In a drone's lift motor, this part centres the rotor in two 6003 bearings and passes up to 540 N of lift into the lower one; the drive torque goes from magnets to propeller without crossing it. Downward from the rotor disc's upper face, the disc's 16.97 mm bore runs from 0 to 14 mm, the upper bearing to 24, a spacer to 38 and the lower bearing to 48, where a 2 mm washer and an M8 screw close the stack. Above the disc, the propeller hub leaves a round recess of 20.1 mm. It turns at 2,600 rpm outdoors, and 32,000 are made yearly.

Lift tries to pull the rotor off its bearings, so the shaft needs a shoulder at the top and a clamp at the bottom. A 20 mm head, 3 mm thick, rests on the rotor disc. The 17 mm body presses 0.03 mm tight into the disc and runs down through both bearings.

It ends at 47.6 mm, 0.4 mm short of the lower bearing's face. The washer therefore clamps the inner rings and spacer and never bottoms on the shaft. The M8 hole is 20 mm deep with 16 mm of thread, and leaves 4.5 mm of steel round it.

I use 42CrMo4, turned from bright bar with its head and ground on the bearing seats. A small taper at the lower end leads it into the bearings.

The model, in build123d:

```python
"""Motor shaft. z points up, and the rotor disc's upper face is at z = 108 (BELL_TOP)."""

from math import acos, sin, tan
from build123d import *

TAP_DRILL = {2.5: 2.05, 3: 2.5, 4: 3.3, 5: 4.2, 6: 5, 8: 6.8, 10: 8.5}
SHAFT_D = 17
BEARING_Z = (60, 84)
BELL_TOP = 108
SIDE = Plane((0, 0, 0), (1, 0, 0), (0, -1, 0))      # sketches in x and z


def outline(points, radius=0):
    """A face from corners (x, y) or (x, y, radius)."""
    corners, edges = [], []
    for k, p in enumerate(points):
        at, r = Vector(p[:2]), p[2] if len(p) > 2 else radius
        a, b = ((Vector(points[i % len(points)][:2]) - at).normalized() for i in (k - 1, k + 1))
        half = acos(max(-1, a.dot(b))) / 2
        corners.append((at + a * (r / tan(half)), at + (a + b).normalized() * (r / sin(half) - r), at + b * (r / tan(half))) if r else (at,))
    for here, after in zip(corners, corners[1:] + corners[:1]):
        if len(here) == 3:
            edges.append(Edge.make_three_point_arc(*here))
        if (after[0] - here[-1]).length > 1e-6:
            edges.append(Edge.make_line(here[-1], after[0]))
    return Face(Wire(edges))


def turned(profile, about=Axis.Z):
    """A profile of (radius, z) revolved about z, or of (x, radius) about x."""
    return Solid.revolve((SIDE if about == Axis.Z else Plane.XY) * outline(profile), 360, about)


def cut(*solids):
    add([s for part in solids for s in part.solids()], mode=Mode.SUBTRACT)


def join(*solids):
    add([s for part in solids for s in part.solids()])


def hole(at, along, d, depth, tap=0, ream=False):
    """A drilled hole, full size to that depth; tap: the depth of its thread."""
    return {"at": tuple(at), "along": tuple(along), "d": d, "depth": depth, "tap": tap, "ream": ream}


def drill(holes):
    tools = []
    for h in holes:
        r = h["d"] / 2
        core = TAP_DRILL[h["d"]] / 2 if h["tap"] else r
        thread = [(r, h["tap"]), (core, h["tap"])] if h["tap"] else []
        tools.append(Plane(h["at"], z_dir=h["along"]) * turned([(0, -0.5), (r, -0.5), *thread, (core, h["depth"]), (0, h["depth"] + 0.6 * core)]))
    cut(*tools)


SHAFT_END, SHAFT_HEAD_D = BEARING_Z[0] + 0.4, 20
SHAFT_HOLE = hole((0, 0, SHAFT_END), (0, 0, 1), 8, 20, 16)
SHAFT_PROFILE = [(SHAFT_D / 2 - 0.6, SHAFT_END), (SHAFT_D / 2, SHAFT_END + 1), (SHAFT_D / 2, BELL_TOP), (SHAFT_HEAD_D / 2, BELL_TOP), (SHAFT_HEAD_D / 2, BELL_TOP + 3)]

with BuildPart() as part:
    join(turned([(0, SHAFT_END), *SHAFT_PROFILE, (0, BELL_TOP + 3)]))
    drill([SHAFT_HOLE])

result = part.part
```
